Above the jig of a mortar press, a return spring lifts the plunger after each test. A part is needed to seat the spring's upper end and keep sand out of it. Depths are from the underside of the plunger's top pad, 90 mm in diameter, which rides down by up to 14 mm. The plunger's 29.9 mm stem runs through the middle. The spring is 41 mm outside, of 2.5 mm wire, and stands on the floor of a 48 mm well, 36 mm down; the well's rim is 18 mm down. A bush 35 mm in diameter rises inside the spring to 18 mm down. The spring pushes with some tens of newtons, and the test force bypasses this part. Yearly need: 300.

An upturned cup seats the spring and shields it in one piece. The spring itself holds it against the pad, so it needs no fastening. It is turned from C45 bar and chromed against rust.

The skirt has to dip into the well at rest yet not strike its floor. At 21 mm deep it overlaps the rim by 3 mm, and after 14 mm of travel it is still 1 mm off the floor. Outside it is 47 mm, which leaves 0.5 mm all round in the well.

Walls and floor are 2 mm, ample for tens of newtons. That makes the bore 43 mm, with 1 mm round the spring. The floor's underside comes to 16 mm at full travel, 2 mm above the bush. A 30.2 mm hole centres the cup on the stem.

The model, in OpenSCAD:

```openscad
// Spring cup.

$fn = 96;

T = 2;
PAD_Z = 145;
CUP_D = 47;
STEM_D = 30;
WELL_Z = 109;
PLUNGE = 15;

height = PAD_Z - WELL_Z - PLUNGE;
eps = 0.01;

module spring_cup() {
    difference() {
        translate([0, 0, -height])
            cylinder(h = height, d = CUP_D);

        translate([0, 0, -height - eps])
            cylinder(h = height - T + eps, r = CUP_D / 2 - T);

        translate([0, 0, -T - eps])
            cylinder(h = T + 2 * eps, d = STEM_D + 2 * 0.1);
    }
}

spring_cup();
```
